Design the last intermediate gear of a steering servo's reduction. It turns freely on a fixed, hardened 0.8 mm pin. Heights are from the end face of another gear below it on that pin.

- Driven 4:1 by a 9-tooth pinion: module 0.16, 25°, shift +0.3, 3.6 mm away, height −0.15 to 1.25.
- Drives a 30-tooth wheel 3:1 on the opposite side: module 0.2, 25°, shift −0.3, 4 mm away, tip radius 3.13, height 1.3 to 3.4.
- A shim closes the space above at 3.4. Leave about 0.05 mm of play at each end.
- Below height 1.3 the room has a radius of 3.08 mm.
- At stall: 47 N along the output teeth, about 18 N on the input teeth.
- Its free play shows at the steering, so it must run close.
- The shop's finest hob is module 0.3, and it can't grind so small a bore. Yearly need: 10,000.

Both sets of teeth are finer than the hob, so wheel and pinion are metal injection moulded as one piece in 420 stainless steel, then hardened. No joint has to carry torque between them.

The ratios and centres fix 36 teeth at module 0.16 and 10 at module 0.2. The pinion is shifted by +0.3 and the wheel by −0.3, to match their partners at standard centres. Every root is one full radius, which spares the small teeth a sharp corner.

The wheel is 1.1 mm wide and ends 0.15 mm below the output wheel, which it would otherwise hit. The pinion takes the other 2.2 mm. Load per width and module comes out alike: 18 / (1.1 × 0.16) = 102 MPa and 47 / (2.05 × 0.2) = 115 MPa.

The bore is 0.81 mm, 0.01 mm over the pin. It can't be ground, so it is reamed before hardening, with the gear held by its teeth. The pinion's upper end is chamfered so that the output wheel slides into mesh.

The part in build123d (millimetres):

```python
"""Third gear. Its lower face is z = 0, which is height 0.05 in the brief."""

import math
from collections import namedtuple
from build123d import *

Teeth = namedtuple("Teeth", "module count pressure_angle shift addendum thinning")
FLANK_DEPTH = 0.95  # in modules; below it the root is one full radius
WHEEL_3 = Teeth(0.16, 36, 25, -0.3, 0.95, 0.025)
PINION_3 = Teeth(0.2, 10, 25, 0.3, 0.95, 0)
CLOSE = 0.01
FACE_3 = 1.1
LENGTH_3 = 3.3
BORE_CHAMFER, TOOTH_LEAD = 0.08, 0.1  # lead-ins of the fine bores, and of the pinions' teeth
PIN_D = 0.8
UP = (Align.CENTER, Align.CENTER, Align.MIN)


def polar(radius, degrees):
    return radius * math.cos(math.radians(degrees)), radius * math.sin(math.radians(degrees))


def tip_radius(teeth):
    return teeth.module * (teeth.count / 2 + teeth.shift + teeth.addendum)


def gear_outline(teeth):
    """Involute spur teeth with fully rounded roots, the first on +X."""
    m, z, pressure_angle, shift, _, thinning = teeth
    alpha, pitch, tip = math.radians(pressure_angle), m * z / 2, tip_radius(teeth)
    base, foot = pitch * math.cos(alpha), pitch - m * (FLANK_DEPTH - shift)
    space = m * (math.pi / 2 - 2 * shift * math.tan(alpha)) + thinning

    def roll(radius):
        return math.acos(min(base / radius, 1))

    def half_gap(radius):
        return space / (2 * pitch) - math.tan(alpha) + alpha + math.tan(roll(radius)) - roll(radius)

    def point(radius, side):
        return polar(radius, side * math.degrees(half_gap(radius)))

    start, lean = max(base, foot), half_gap(foot) + roll(foot)
    radii = [start + (tip + 0.05 * m - start) * (k / 5) ** 1.5 for k in range(6)]
    root = point(foot, 1)[0] - point(foot, 1)[1] * (1 - math.sin(lean)) / math.cos(lean)
    with BuildSketch() as gap:
        with BuildLine():
            for side in (1, -1):
                Spline(*[point(r, side) for r in radii])
                if foot < base:
                    Line(point(foot, side), point(base, side))
            ThreePointArc(point(foot, 1), (root, 0), point(foot, -1))
            Polyline(point(radii[-1], 1), (tip + m, 0), point(radii[-1], -1))
        make_face()
    with BuildSketch() as outline:
        Circle(tip)
        with PolarLocations(0, z, start_angle=180 / z):
            add(gap.sketch, mode=Mode.SUBTRACT)
    return outline.sketch


def end_chamfer(radius, top, size):
    """The ring that is cut from the upper end of teeth, so that they slide into mesh."""
    with BuildPart() as ring:
        with BuildSketch(Plane.XZ):
            Polygon((radius - size, top), (radius + size, top), (radius + size, top - 2 * size), align=None)
        revolve(axis=Axis.Z)
    return ring.part


stock = 0.0
wheel = WHEEL_3
face = FACE_3
pinion = PINION_3
length = LENGTH_3
bore = PIN_D + CLOSE - 2 * stock

with BuildPart() as gear:
    extrude(Pos(Z=face) * gear_outline(pinion), length - face)
    add(end_chamfer(tip_radius(pinion), length, TOOTH_LEAD), mode=Mode.SUBTRACT)
    extrude(gear_outline(wheel), face)
    Hole(bore / 2)
    Cone(bore / 2 + BORE_CHAMFER, bore / 2, BORE_CHAMFER, align=UP, mode=Mode.SUBTRACT)

result = gear.part
```
